A camera tilts between a motor on one side and a single ball bearing on the other. Design the pivot for the side without the motor. Measure along the tilt axis from the outer face of the camera's collar, outward positive, in mm.

- Camera: two half shells clamp round the part in a 34.06 bore. Two M2 x 4 screws enter radially from opposite sides at -2.5, with heads seated at radius 18.5. Inside, there is room to -7.
- Bearing: 8 x 12 x 3.5, inner ring 9.8 across, from +8 to +11.5, held in the yoke. Beyond it the yoke has an 11 mm hole.
- Stop lugs sweep between collar and yoke, outside radius 17.
- No wires pass on this side.
- Load at 2 g: 8 N across the axis, or up to 16 N outward along it when the camera is rolled on its side; slow swings of 150°.
- 5,000 a year, for outdoor use.

The bearing's stub and the camera's seat have to run true to each other. I turn the part from 6061-T6 bar and anodise it. With no wires to pass, it stays solid.

A flange 34 mm across and 5 mm thick fills the clamped bore with 0.06 mm to spare. Two radial M2 threads at its mid-thickness take the shell screws. They are 3.4 mm deep, and the screws reach 2.5 mm into them.

A neck 9.2 mm across spans the 8 mm to the bearing. Its step touches only the inner ring, and passes the 16 N along the axis to it. The stub beyond is 8 mm across and 4 mm long, a push fit, so the bearing finds its own depth when the yoke closes.

Strength isn't the issue: 8 N x 9.75 mm on the neck gives about 1 MPa. The bearing sets the size.

The part in CadQuery (millimetres):

```python
"""Tilt trunnion. Z runs outward along the tilt axis; the outer face of the camera's collar is at z = 4."""

import cadquery as cq

SHAFT = 8
CARTRIDGE = 34
CARRIER_FACE = 4
CARRIER_SCREW = 1.5
RIM_TAP = 13.6
RIM_DRILL = 12.9
QUILL = SHAFT


def radial_taps(body, height):
    """Two M2 holes in the flange's rim, for the screws through the half shells."""
    for side in (1, -1):
        rim = cq.Workplane("YZ", origin=(side * 18, 0, height))
        body = body.cut(rim.circle(2 / 2).extrude(side * (RIM_TAP - 18)))
        body = body.cut(rim.circle(1.6 / 2).extrude(side * (RIM_DRILL - 18)))
    return body


TRUNNION_PROFILE = [(16.7, -1), (CARTRIDGE / 2, -0.7), (CARTRIDGE / 2, CARRIER_FACE), (4.6, CARRIER_FACE), (4.6, 12), (QUILL / 2, 12), (QUILL / 2, 15.7), (3.7, 16)]

trunnion = (
    cq.Workplane("XZ")
    .polyline([(0, -1), *TRUNNION_PROFILE, (0, 16)])
    .close()
    .revolve(360, (0, 0, 0), (0, 1, 0))
)
trunnion = radial_taps(trunnion, CARRIER_SCREW)

result = trunnion
```
